A hollow beam, 200 mm wide and 300 mm high, swings about an axis 30 mm below its centre. Near each end it is interrupted by two upright crank plates, 100 mm apart, with a cylinder's rod working between them. This part fills the gap and carries the beam's section on. The datum is the axis.

- A boss, 140 mm outside, runs along the axis through both plates.
- The rod is 80 mm thick and pinned 290 mm below the axis. At one end of travel it rises rearward at 65.5° to the level, its centreline 120 mm from the axis.
- An M16 bolt enters from the front, midway between the plates, to lock an axle inside the boss.
- Loads: 59 kN at the beam's end, 880 kN from the rod.
- 20 a year, welded in and painted.

To carry the beam on, the block keeps its outline wherever the rod allows: 200 mm wide, from 120 mm below the axis to 180 mm above. It is 100 mm thick and touches both crank plates, so they are welded to it and work as one.

Thick S355, flame-cut, suits so simple a shape and welds to the plates. The boss hole alone is cut undersize and then bored, as a flame can't hold its 0.2 mm of play through 100 mm of steel.

The rod's near side comes within 80 mm of the axis. The rear lower corner is therefore cut away along a slope parallel to the rod, from the middle of the bottom edge to 100 mm above the axis. It clears the rod by 30 mm. The 140.2 mm boss hole breaks through this slope, and the boss itself still clears the rod by 10 mm.

A 17.5 mm hole from the front passes the locking bolt. The outer corners are rounded to 20 mm.

CAD program (build123d, mm):

```python
"""Crank block."""

import math
from collections import namedtuple
from functools import cache
from build123d import *

Round = namedtuple("Round", "x y r")  # a lug: an outline wraps this circle
Hollow = namedtuple("Hollow", "w h wall")  # EN 10210 hollow section, corners of two walls
SEAM = 0.2  # a cut hole is this much wider than the boss that is welded into it
TUMBLED, EDGE_BREAK = 300, 0.5  # plates up to that length are tumbled, and longer ones have their cut edges ground off
CLEAR = {6: 6.6, 8: 9, 10: 11, 12: 13.5, 16: 17.5, 20: 22, 30: 33}  # ISO 273 medium
CRANK_GAP = 100
SWING = Hollow(200, 300, 20)
SWING_RISE = 30
UNDER_BEAM = SWING_RISE - SWING.h / 2
OVER_BEAM = SWING_RISE + SWING.h / 2
SWING_BOSS_D = 140
CRANK_BLOCK = ((-SWING.w / 2, UNDER_BEAM, 20), (0, UNDER_BEAM), (SWING.w / 2, 100), (SWING.w / 2, OVER_BEAM, 20), (-SWING.w / 2, OVER_BEAM, 20))


def outline(*points):
    """A face, anticlockwise through (x, y) corners, (x, y, r) rounded corners and Round lugs."""
    centres = [Vector(p[0], p[1]) for p in points]
    radii = [p.r if isinstance(p, Round) else 0 for p in points]
    normals, edges = [], []
    for k, centre in enumerate(centres):
        way = centres[(k + 1) % len(points)] - centre
        normals.append(math.atan2(way.Y, way.X) - math.acos((radii[k] - radii[(k + 1) % len(points)]) / way.length))
    rim = lambda k, turn: centres[k] + Vector(math.cos(turn), math.sin(turn)) * radii[k]
    for k, normal in enumerate(normals):
        if radii[k]:
            wrap = (normal - normals[k - 1]) % math.tau
            edges.append(Edge.make_three_point_arc(rim(k, normal - wrap), rim(k, normal - wrap / 2), rim(k, normal)))
        edges.append(Edge.make_line(rim(k, normal), rim((k + 1) % len(points), normal)))
    face = Face(Wire(edges))
    for point, centre in zip(points, centres):
        if len(point) == 3 and not isinstance(point, Round):
            face = face.fillet_2d(point[2], [face.vertices().sort_by_distance(centre)[0]])
    return face


def holes(d, *centres):
    with Locations(*centres):
        Circle(d / 2, mode=Mode.SUBTRACT)


def bore(d, depth, *mouths):
    with Locations(*mouths):
        Cylinder(d / 2, depth, align=(Align.CENTER, Align.CENTER, Align.MAX), mode=Mode.SUBTRACT)


def break_edges(plate, *open_holes):
    """Chamfers the outline, the openings and the holes of these diameters, on both faces of a plate that is too long to be tumbled."""
    if round(max(plate.part.bounding_box().size)) <= TUMBLED:
        return
    faces = plate.faces().sort_by(SortBy.AREA)[-2:]
    openings = [wire for face in faces for wire in face.inner_wires() if len(wire.edges()) > 1 or round(2 * wire.edge().radius, 2) in open_holes]
    chamfer([edge for wire in [face.outer_wire() for face in faces] + openings for edge in wire.edges()], EDGE_BREAK)


def to_x(x, y, z, way=1):
    return Location((x, y, z), (0, 90 * way, 0))


def pinned_plate(points, thickness, *pins, plane=Plane.XZ):
    """A plate centred on the plane; each of the pins is a hole's diameter and its centres."""
    with BuildPart() as part:
        with BuildSketch(plane):
            add(outline(*points))
            for d, *centres in pins:
                holes(d, *centres)
        extrude(amount=thickness / 2, both=True)
        break_edges(part)
    return part.part


@cache
def make_crank_block():
    """It carries the swing beam's section on between the crank plates; the cylinder's rod passes its slanted side."""
    with BuildPart() as part:
        add(pinned_plate(CRANK_BLOCK, CRANK_GAP, (SWING_BOSS_D + SEAM, (0, 0))))
        bore(CLEAR[16], SWING.w / 2, to_x(-SWING.w / 2, 0, 0, -1))
    return part.part


result = make_crank_block()
```
